This hub joins a customer's motor shaft to the sun gear of a reducer. z = 0 is its front end, z toward the motor.

The sun's hardened shank, 13.03 mm and 20 long, is pressed in from the front and swells what surrounds it. Around the front end turns a 24 mm bore, up to z = 20.3. A ball bearing, 30 x 55 x 9, sits at z = 22.5 to 31.5, put on from the motor side. The plain motor shaft, 19 mm, reaches in to z = 23; the motor's pilot stops at z = 60. A split clamp ring, 22 mm bore and 12 wide, squeezes the hub from z = 42.5 to 54.5 and must stay there when slack.

Torque is 19.7 N m, 39.4 at peak; speed up to 6,000 rpm. Motors are changed now and then, so the grip must open again. Annual need: 3,000.

The grip has to spring open again, so the steel is toughened 42CrMo4, not hardened. Everything is round about one axis: the hub is turned from bar, then seat and both bores are ground in one holding and stay in line.

The 23 mm nose is 21 long and clears the turning bore by 0.5 mm. It takes the whole press fit ahead of the bearing seat, so little of the swelling reaches the 30.01 mm seat. A 35 mm collar stops the bearing on one side and a circlip on the other.

The motor bore is 19.03 mm and starts at z = 21, 2 mm short of the shaft's end. Two crossed slits, 1.5 wide and 21.5 long, make four fingers. Under the clamp they are about 1.5 mm thick, so they close easily. A shoulder and a circlip groove keep the slack ring in place.

CAD program (CadQuery, mm):

```python
"""Input hub."""

import cadquery as cq

EDGE = 0.3  # broken edges, seams and the mouths of holes
LEAD = 0.5  # lead-in of seats, spigots and shaft ends
ROOT = 0.4  # radius in turned corners
SLIP = 0.03  # play of a spigot or of the hub's fingers, taken off the inner piece
FRONT_L = 25.5
RING_L = 36.5
REAR_L = 30
ADAPTER_L = 22.5
RING_AT = FRONT_L
REAR_AT = RING_AT + RING_L
ADAPTER_AT = REAR_AT + REAR_L
MOTOR_AT = ADAPTER_AT + ADAPTER_L
INPUT_BEARING = dict(bore=30, outer=55, width=9, corner=0.3, inner_land=38.5, outer_land=46.5, seal_d=48, seal_t=0.9, ball=5.5, balls=13)
SEAT_OVER = 0.01  # k5
INPUT_SEAT_D = INPUT_BEARING["bore"] + SEAT_OVER
RELIEF_W = 2  # grinding relief at a shoulder
RELIEF_DEEP = 0.2
SEAT_CLIP = dict(t=1.5, groove=28.6, slot=1.6, lug=5, back=3.5, hole=2, gap=4.2)
CLAMP_CLIP = dict(t=1.2, groove=21, slot=1.3, lug=4.2, back=2.8, hole=2, gap=3.6)
SEAT_CLIP_EDGE = 2.1  # full shaft beyond the groove
CLAMP_CLIP_EDGE = 1.5
SUN_W = 22
MESH_AT = 40.5  # the middle of all teeth
SUN_AT = MESH_AT - SUN_W / 2
SHANK_BORE = 13
HUB_AT = SUN_AT + SUN_W
NOSE_D = 23  # reaches through the turning 24 mm bore, so that the sun's press fit lies ahead of the bearing seat
NOSE_L = 21
COLLAR_D = 35
COLLAR_L = 1.5
INPUT_BEARING_AT = HUB_AT + NOSE_L + COLLAR_L
INPUT_CLIP_AT = INPUT_BEARING_AT + INPUT_BEARING["width"]
NECK_AT = INPUT_CLIP_AT + SEAT_CLIP["slot"] + SEAT_CLIP_EDGE
NECK_D = 24
MOTOR_BORE = 19.03
MOTOR_BORE_DEEP = 42  # from the motor face
SLIT_W = 1.5
SLIT_L = 21.5  # the fingers bend over the neck's length
CLAMP_BORE = 22
FINGER_D = CLAMP_BORE - SLIP
CLAMP_W = 12
ACCESS_AT = 100
CLAMP_AT = ACCESS_AT - CLAMP_W / 2
CLAMP_CLIP_AT = CLAMP_AT + CLAMP_W  # a circlip keeps the slack ring in line with the hole in the housing through which a key reaches its screws
HUB_L = CLAMP_CLIP_AT + CLAMP_CLIP["slot"] + CLAMP_CLIP_EDGE - HUB_AT


def half_section(*corners):
    """The half section of a turned piece. A corner is (diameter, z), (diameter, z, chamfer) or (diameter, z, 0, radius)."""
    points = [(d / 2, z) for d, z, *_ in corners]
    section = cq.Sketch().polygon(points + points[:1])
    for d, z, *edge in corners:
        if not edge:
            continue
        section.reset().vertices(cq.selectors.NearestToPointSelector((d / 2, z, 0)))
        if len(edge) == 1:
            section.chamfer(edge[0])
        else:
            section.fillet(edge[1])
    return section.reset()


def square_groove(land_d, floor_d, z, width):
    """The corners of a square groove, met while z rises."""
    return [(land_d, z), (floor_d, z), (floor_d, z + width), (land_d, z + width)]


seat, clip, neck, clamp, clamp_clip = (at - HUB_AT for at in (INPUT_BEARING_AT, INPUT_CLIP_AT, NECK_AT, CLAMP_AT, CLAMP_CLIP_AT))
floor = MOTOR_AT - MOTOR_BORE_DEEP - HUB_AT
section = half_section(
    (SHANK_BORE, 0, EDGE), (NOSE_D, 0, LEAD), (NOSE_D, NOSE_L, 0, ROOT), (COLLAR_D, NOSE_L, EDGE), (COLLAR_D, seat),
    *square_groove(INPUT_SEAT_D, INPUT_BEARING["bore"] - 2 * RELIEF_DEEP, seat, RELIEF_W)[1:],
    *square_groove(INPUT_SEAT_D, SEAT_CLIP["groove"], clip, SEAT_CLIP["slot"]), (INPUT_SEAT_D, neck, LEAD),
    (NECK_D, neck, 0, ROOT), (NECK_D, clamp), (FINGER_D, clamp, 0, ROOT),
    *square_groove(FINGER_D, CLAMP_CLIP["groove"], clamp_clip, CLAMP_CLIP["slot"]), (FINGER_D, HUB_L, EDGE),
    (MOTOR_BORE, HUB_L, LEAD), (MOTOR_BORE, floor, 0, ROOT), (SHANK_BORE, floor))
hub = cq.Workplane("XZ").placeSketch(section).revolve(360, (0, 0, 0), (0, 1, 0))

# four fingers grip the motor's shaft
top = cq.Workplane("XY", origin=(0, 0, HUB_L))
slits = top.rect(COLLAR_D, SLIT_W).extrude(-SLIT_L, combine=False).union(
    top.rect(SLIT_W, COLLAR_D).extrude(-SLIT_L, combine=False))

result = hub.cut(slits)
```
